Last gear of a small toy's drive; it turns the wheel axle. All sizes in mm.
- Driven by an 8-tooth pinion 8.0 away: module 0.4, 20 degrees, shifted +0.4. The reduction is 4 to 1, and bearing play can open the centres to 8.1.
- Axle: 2.0 steel with a knurled seat, 2.4 across and 1.5 long with its 0.3 lead-in cone, that ends at a collar of 3.4. The seat's knurl stands 0.1 proud of the 2.4.
- The gear comes on from the axle's far end, over another knurl that stands 0.1 proud of the 2.0 shaft and must not be spoiled.
- The pinion covers the whole length of the seat. Another gear's wheel turns beside it, so at most 1.7 along the axle is free, measured from the collar.
- Room round the axle: radius 7.0.
- Torque 1.35 mN·m at stall, 125 rpm in use.
- It must not slip or creep along the axle.

Four to one on an 8-tooth pinion means 32 teeth, shifted by -0.4 to suit. The teeth have an addendum of 1.2 modules, so they still mesh when the centres open. They are 1.2 mm wide, and the tip radius of 6.72 mm fits the room.

A bore of 2.37 mm settles the assembly: it slides freely over the first knurl, about 2.2 mm across, and then presses on the 2.4 mm seat until it meets the collar. At stall the seat must hold 1.35 mN·m / 1.2 mm = 1.1 N round its edge, which the knurl, about 2.6 mm across, carries by biting in.

A hub of 4.4 mm stands 0.3 mm beyond the teeth, so only the hub touches the collar and the bore covers the seat's full 1.5 mm. The bore has a small flare at that end, which goes on first.

Acetal suits the sliding teeth, and a central gate fills them evenly.

The model, in build123d:

```python
"""Output gear. z = 0 is the toothed face away from the collar; the hub meets the collar at z = 1.5."""

import math
from build123d import *

SEAT_L = 2.8  # the longest seat that is moulded without draft
GEAR_SEAT_D = 2.4
AXLE_COLLAR_L = 0.6
KNURL_PRESS = 0.03  # a bore is so much under the shaft that its knurl is rolled on
MODULE = 0.4
WHEEL_TEETH = 32
SHIFT, BACKLASH = 0.4, 0.1
WHEEL_TOOTH = (1.2, 1.05)
OUTPUT_X = 1.05
WHEEL_FACE = 1.2
END_PLAY = 0.15
CASE_HALF = 3.3
OUTPUT_HUB_D, OUTPUT_HUB_L = 4.4, CASE_HALF - END_PLAY - AXLE_COLLAR_L - OUTPUT_X
UP = (Align.CENTER, Align.CENTER, Align.MIN)


def downward(x=0, y=0, z=0):
    return Location((x, y, z), (180, 0, 0))


def bore(d, depth, flare=0.2):
    """A hole from z = 0 upward: a tapered lead-in, then a straight seat that grips."""
    mouth = max(depth - SEAT_L, 0.2)
    with BuildPart() as part:
        with BuildSketch(Plane.XZ):
            Polygon((0, 0), (d / 2 + flare, 0), (d / 2, mouth), (d / 2, depth), (0, depth), align=None)
        revolve(axis=Axis.Z)
    return part.part


def gear_outline(teeth, shift, addendum, dedendum, start):
    """Involute teeth of 20 degrees, the first centred on the angle start."""
    pressure, pitch = math.radians(20), MODULE * teeth / 2
    base, root, tip = pitch * math.cos(pressure), pitch + MODULE * (shift - dedendum), pitch + MODULE * (shift + addendum)
    half = (MODULE * (math.pi / 2 + 2 * shift * math.tan(pressure)) - BACKLASH / 2) / (2 * pitch) + math.tan(pressure) - pressure

    def point(radius, centre, side):
        roll = math.acos(min(base / radius, 1))
        angle = centre + side * (half - math.tan(roll) + roll)
        return radius * math.cos(angle), radius * math.sin(angle)

    foot = max(base, root)
    with BuildSketch() as outline:
        with BuildLine():
            for k in range(teeth):
                centre, step = math.radians(start) + k * 2 * math.pi / teeth, 2 * math.pi / teeth
                for side in (-1, 1):
                    ThreePointArc(*[point(r, centre, side) for r in (foot, (foot + tip) / 2, tip)])
                    if root < foot:
                        Line(point(root, centre, side), point(foot, centre, side))
                Line(point(tip, centre, -1), point(tip, centre, 1))
                Line(point(root, centre, 1), point(root, centre + step, -1))
        make_face()
    return outline.sketch


def wheel_outline():
    return gear_outline(WHEEL_TEETH, -SHIFT, *WHEEL_TOOTH, 180 / WHEEL_TEETH)


with BuildPart() as part:
    extrude(wheel_outline(), amount=WHEEL_FACE, dir=(0, 0, 1))
    Cylinder(OUTPUT_HUB_D / 2, OUTPUT_HUB_L, align=UP)
    with Locations(downward(z=OUTPUT_HUB_L)):
        add(bore(GEAR_SEAT_D - KNURL_PRESS, OUTPUT_HUB_L, flare=0.1), mode=Mode.SUBTRACT)

result = part.part
```
